This disc is the spring between gear and output in a robot's shoulder joint; its twist measures the torque. It should give 1 to 2° at the 84 N m peak and be stopped near 100.

Depths are from the output face. At 14.5 mm lies the gear's hub, 25 mm across. On a 19 mm circle it has M4 clearance holes every 60° from 10°, and pressed-in 4 mm dowels at 100° and 280°, whose distance scatters slightly. In front, the output cap ends at 6.3 mm. On a 44.5 mm circle it has M3 clearance holes at 0, 30, 90, 150, 180, 210, 270 and 330° and a 3 mm dowel at 240°. Its 3 mm stop pins stand at 40° and 220° on a 26.4 mm circle.

The bearing's inner ring, bore 50, ends at 12 mm and must be clamped against the cap. The housing's bore is 61, and an 8 mm tube passes the centre. 160 a year.

Stiffness and strength have to fit in 8 mm of depth. Two curved slots, 1.6 mm wide, leave two long arms between hub and rim. They give about 3,200 N m/rad, so 84 N m twists the disc by 0.026 rad, or 1.5°. Stress then reaches an estimated 1,050 MPa, still to be tested. That calls for 42CrMo4, hardened after a turned blank has been drilled, tapped and slotted on the mill. The slots end in round holes of 4.4 and 3.3 mm, which spread the stress.

The stop pins stand in 3.8 mm holes. Their 0.4 mm of play at 13.2 mm radius closes at about 97 N m.

A 54 mm flange behind the bearing clamps its inner ring as the M3 screws draw up. One hub dowel has a round hole. The other has an oblong one, tight across but free by 0.2 mm inward and outward, so both go in.

CAD program (CadQuery, mm):

```python
"""Long spring disc."""

import math
import cadquery as cq

PLAY = 0.03  # added to the hole of a dowel that slides in
TIGHT = 0.02  # added to a shaft that is pressed
LEAD = 0.3  # lead-in chamfer
BORE, WIDTH = 50, 8
FRONT, SPRING = -6.5, 8
OUT = 22.25
HUB, HUB_SCREW, HUB_PIN = 9.5, 4, 4
STOP = 13.2
SLOT_CORNERS = ((11.7, -4), (22.2, 14.2), (-17.4, 13), (-18.4, -13.4), (4.1, -20.2))
SLOT_RADII = (10.7, 7.6, 14.2)
SLOT_ENDS = (4.4, 3.3)
SLOT_STOP = 3.8
Z_BEARING = -4
SHAFT_BORE = 9.5
LINK_ANGLES, CAP_ANGLES, OUTPUT_DOWEL, JOINT_DOWEL = (-30, 0, 30, 150, 180, 210), (90, 270), 240, 3
HUB_ANGLES = range(10, 360, 60)
PIN_ANGLES = (100, 280)
STOP_ANGLES = (40, 220)
SPRING_SLOT = 1.6
PIN_FLOAT = 0.2  # the second hub dowel has so much room in the spring, inward and outward
FLEX = FRONT - SPRING  # z of the face between spring and flexspline, from the output face


def polar(r, angles):
    return [(r * math.cos(math.radians(a)), r * math.sin(math.radians(a))) for a in angles]


def spring_profile():
    """The spring stands in the bearing's bore."""
    flange, seat, ring, bore = BORE / 2 + 2, (BORE + TIGHT / 2) / 2, Z_BEARING - WIDTH, SHAFT_BORE / 2
    # the seat's diameter carries the press allowance on each side
    seat = (BORE + TIGHT) / 2 if False else seat
    return [(bore, FLEX), (flange, FLEX), (flange, ring), (seat, ring), (seat, FRONT - LEAD), (seat - LEAD, FRONT), (bore, FRONT)]


def spring_slot():
    corners = [cq.Vector(*corner) for corner in SLOT_CORNERS]
    path = cq.Workplane(origin=(0, 0, FLEX)).moveTo(*SLOT_CORNERS[0])
    for before, corner, after, r in zip(corners, corners[1:], corners[2:], SLOT_RADII):
        back, ahead = (before - corner).normalized(), (after - corner).normalized()
        length = r / math.tan(back.getAngle(ahead) / 2)
        start, end = corner + back * length, corner + ahead * length
        path = path.lineTo(start.x, start.y).tangentArcPoint((end.x, end.y), relative=False)
    return path.lineTo(*SLOT_CORNERS[-1]).offset2D(SPRING_SLOT / 2).extrude(SPRING)


def slot_ends():
    """Places and diameters of the holes in which a spring's slots end; each runs into the edge of an arm without a step."""
    for end, before, d in zip(SLOT_CORNERS[::4], SLOT_CORNERS[1::2], SLOT_ENDS):
        dx, dy = before[0] - end[0], before[1] - end[1]
        shift = (d - SPRING_SLOT) / 2 / math.hypot(dx, dy)
        x, y = end[0] - dy * shift, end[1] + dx * shift
        yield [(x, y), (-x, -y)], d


def spring_disc():
    """The elastic element: two slots leave two curved arms between hub and rim, whose twist measures the joint's torque. Six screws and two solid dowels hold the hub.
    The long one gives 3200 N m/rad: 1.5 deg at peak torque, at 1050 MPa. At 1.2 times that the hub meets the overload pins, short of yield."""
    slot = spring_slot()
    spring = (
        cq.Workplane("XZ")
        .polyline(spring_profile())
        .close()
        .revolve(360, (0, 0, 0), (0, 1, 0))
        .cut(slot)
        .cut(slot.rotate((0, 0, 0), (0, 0, 1), 180))
        .copyWorkplane(cq.Workplane(origin=(0, 0, FRONT)))
    )
    for spots, d in slot_ends():
        spring = spring.pushPoints(spots).hole(d)
    return (
        spring
        .pushPoints(polar(STOP, STOP_ANGLES)).hole(SLOT_STOP)
        .pushPoints(polar(HUB, HUB_ANGLES)).hole(HUB_SCREW)
        .pushPoints(polar(HUB, PIN_ANGLES[:1])).hole(HUB_PIN)
        # The oblong hole for the hub's second dowel: tight across, where the torque bears, and free along the line of the two dowels.
        .pushPoints(polar(HUB, PIN_ANGLES[1:])).slot2D(2 * PIN_FLOAT + HUB_PIN, HUB_PIN, PIN_ANGLES[1]).cutThruAll()
        .pushPoints(polar(OUT, LINK_ANGLES + CAP_ANGLES)).hole(3)
        .pushPoints(polar(OUT, [OUTPUT_DOWEL])).hole(JOINT_DOWEL + PLAY)
    )


result = spring_disc()
```
